When power fails, a pin rises beside a motor shaft and must catch a part that spins with it. That part is yours.

Its middle is clamped between two friction linings, 35.3 to 44 mm across, on a 35 mm hub, so that it slips at 4.7 to 6.1 Nm. The linings are 2.0 mm apart, from 2.8 to 4.8 above the bearing plate.

The pin's axis is 44 mm from the shaft's. Its stem is 3.94 mm across, its collar 9 mm. Released, the collar ends 2.3 above the plate; raised, it spans 3.0 to 5.3. The spring needs about 5 ms to lift it by the first 1 mm.

The shaft turns at up to 2,020 rpm, 101 times as fast as the robot's joint, which may sink by 1.3° at most before it is caught. 6,000 a year.

Arms must reach over the collar yet miss the stem. They end at radius 41.5: 0.5 mm off the stem and 2 mm over the collar.

Their number follows from time and sinking. Three arms 8.8 mm wide leave the collar 98° of free turn. At 2,020 rpm that lasts 8 ms, enough to rise. If an arm covers the collar at first, the joint sinks by up to 120 / 101 = 1.2°. Two arms would let it sink by 1.8°. Six would leave 38°, only 3 ms, and the collar would be knocked back.

The star is flat, so it is laser-cut from 2 mm hardened spring steel strip and tumbled to free the friction faces of burrs. The collar presses with about 175 N near the tip, which bends the arm's root at some 120 MPa. Corners of 2 mm radius ease that root. The bore is 35.3 mm, so the star turns freely on its hub.

The part in build123d (millimetres):

```python
"""Large brake star. Its arms pass the pin's stem and meet its collar; they stand so far apart that the collar rises between them at full speed.

z = 0 is the star's underside, 2.8 above the bearing plate.
"""

import math
from types import SimpleNamespace
from build123d import *

BAND_T = 2
WEAR_T = 1
REAR_T = 4.5
LIP = 1.5
BEARING_W = 7
SEAL_W = 4
PRELOAD_H = 1.2
STANDOFF_H, BOARD_T = 22, 1.6
FACE_W = 4.5
STAR_T = 2
STAR_ARMS = 3
HUB_WALL = 3
STEADY_W = 4
PIN_D = 4
RING_Z = 2.5
RING_H = 7
HOLDER_TURN = 40
ANCHOR_SCREW = 5


class Size(SimpleNamespace):
    """One size of joint module. The star takes only hub_r and pin_r from it."""

    def __init__(self, **given):
        super().__init__(**given)
        s = self
        s.slope = math.tan(math.radians(s.tilt))
        s.inner_r = s.radius - s.wall
        s.spline_z = s.rim + s.groove
        s.mouth_z = s.spline_z + WEAR_T
        s.race_z = s.spline_z + s.spline_w
        s.plate_z = s.race_z + s.race_w + s.brim
        s.floor_z = s.plate_z + s.plate_t
        s.front_z = s.floor_z - BEARING_W
        s.seal_z = s.front_z - 1 - SEAL_W
        s.stack_z = s.floor_z + 1.5 + s.end_turn
        s.coil_top = s.stack_z + s.stack + s.end_turn
        s.sleeve_z = s.coil_top + 2.5
        s.sleeve_r = s.hole_r + 4
        s.deck_z = s.sleeve_z + REAR_T
        s.rear_z = s.deck_z - LIP - PRELOAD_H - BEARING_W
        s.end_r = s.rear[0] / 2 - 0.5
        s.hub_r = s.end_r + HUB_WALL
        s.tube_r = s.steady[0] / 2
        s.bore_r = s.tube_r + 0.5
        s.pilot_r = s.inner_seal[1] / 2 + 1.5
        s.pilot_z = s.race_z - 2.5
        s.lip_r = s.radius - BAND_T / 2
        s.anchor_r = s.tube_r + ANCHOR_SCREW
        s.board_z = s.deck_z + STANDOFF_H
        s.board_top = s.board_z + BOARD_T
        s.tube_top = s.board_top + RING_Z + RING_H
        s.holder = tuple(Vector(s.holder_r, 0).rotate(Axis.Z, HOLDER_TURN))[:2]
        s.gear_angles = [(k + 0.5) * 360 / s.gear_screws for k in range(s.gear_screws)]
        s.cam_angles = (45, 135, 225, 315)
        s.seat = Pos(0, 0, s.seat_z) * Rot(0, -s.tilt, 0)
        s.port = Plane((s.port_x, 0, s.port_z), x_dir=(0, 0, 1), z_dir=(1, 0, 0)).location


LARGE = Size(
    name="Large", radius=75, port_z=90, port_x=86, blend=(2.6, 3), seat_z=139, tilt=22, rim=4, groove=7,
    top=180, dome=420, apex=36, edge=12, lid_r=65.5, pillars={30: 60, 90: 55, 150: 50, 210: 50, 270: 55, 330: 60},
    wall=5, floor_t=15, ring_t=20, port_r=60, spigot_t=3, seam_d=6, seam_len=16, seam_r=67, twist=9, align_len=16,
    gear=32, gear_r=71, spline_r=55, spline_w=14, flex_r=40.5, race_w=23, roller_r=58, brim=4, plate_t=4,
    gear_d=5, gear_screws=12, mount_r=66, mount_len=40, output_r=50, output_len=40, cam_d=4, cam_r=21.5, cam_len=10,
    stator_r=50, rotor_r=31, stack=34, end_turn=8, hole_r=54, front=(35, 47, BEARING_W), rear=(30, 42, BEARING_W), seal=(38, 48, SEAL_W), snap_ring=True,
    tube_t=1, inner_seal=(20, 26, 4), steady=(20, 27, STEADY_W), key=(3, 1.8), plugs=("Mini-Fit 2x3", "Mini-Fit 2x3"),
    pin_r=44, ring_r=15, board_r=62, board_flat=53, holder_r=31, lead_y=-12, waves=(2, 4, 0.5, 340), clip=(1.5, 33, 3.9, 5.6),
    sockets=dict(port=(46, 0), tube=(-1, 39), motor=(44, -24), brake=(-40, -26)), motor_plug="MR30", amps=13, lead=16,
    rated=265, peak=330, speed=120, motor="3.3 Nm, 9 Nm peak")
s = LARGE

root, tip = s.hub_r + FACE_W, s.pin_r - PIN_D / 2 - 0.5
with BuildPart() as star:
    with BuildSketch() as outline:
        Circle(root)
        with PolarLocations(tip / 2, STAR_ARMS, 30):
            RectangleRounded(tip, s.pin_r / 5, 0.5)
        fillet([v for v in outline.vertices() if abs(math.hypot(v.X, v.Y) - root) < 0.01 and abs(v.Y) > 0.01], 2)
        Circle(s.hub_r + 0.15, mode=Mode.SUBTRACT)
    extrude(amount=STAR_T)

result = star.part
```
